- **What it does:** supports a cable tray beside a gantry beam.
- **Datum:** the beam's vertical outer face, at the level of the tray's underside.
- **Beam:** flat steel face that continues 65 mm below the datum before its corner rounds off.
- **Tray:** flat sheet floor, from 11 to 133 mm out from the beam. Two trays meet end to end on one bracket, and each needs at least 15 mm of support along the beam.
- **Load:** 40 N from tray, chain and cables, plus a fitter leaning on the outer edge with 300 N.
- **Surroundings:** indoors, dust.
- **Quantity:** 150 a year.

This is a small cantilever with a flat top, which is exactly what a piece of rolled angle gives. A 40 × 40 × 4 mm angle in S235 is sawn to 135 mm, with no other work.

One leg lies flat under the tray. Its 40 mm width gives two meeting trays 20 mm each. The other leg hangs down and gives the stiffness. It needs 40 mm of the beam's 65 mm of flat face, so the whole end of the angle can be welded.

The length carries the tray to its outer edge at 133 mm and leaves 2 mm beyond it.

The leaning fitter governs: 300 N × 133 mm over a section modulus of about 1,550 mm³ is 26 MPa. The tray's own 40 N hardly counts.

The part in CadQuery (millimetres):

```python
"""Tray bracket. The origin lies on the beam's face at the level of the tray's underside; x runs along the beam, y down and z out from the beam."""

import cadquery as cq

TRAY_BRACKET = 40
TRAY_BRACKET_T = 4
TRAY_BRACKET_L = 135

angle = (
    cq.Workplane("XY")
    .polyline(
        [
            (0, 0),
            (TRAY_BRACKET, 0),
            (TRAY_BRACKET, TRAY_BRACKET_T),
            (TRAY_BRACKET_T, TRAY_BRACKET_T),
            (TRAY_BRACKET_T, TRAY_BRACKET),
            (0, TRAY_BRACKET),
        ]
    )
    .close()
    .extrude(TRAY_BRACKET_L)
)

result = angle
```
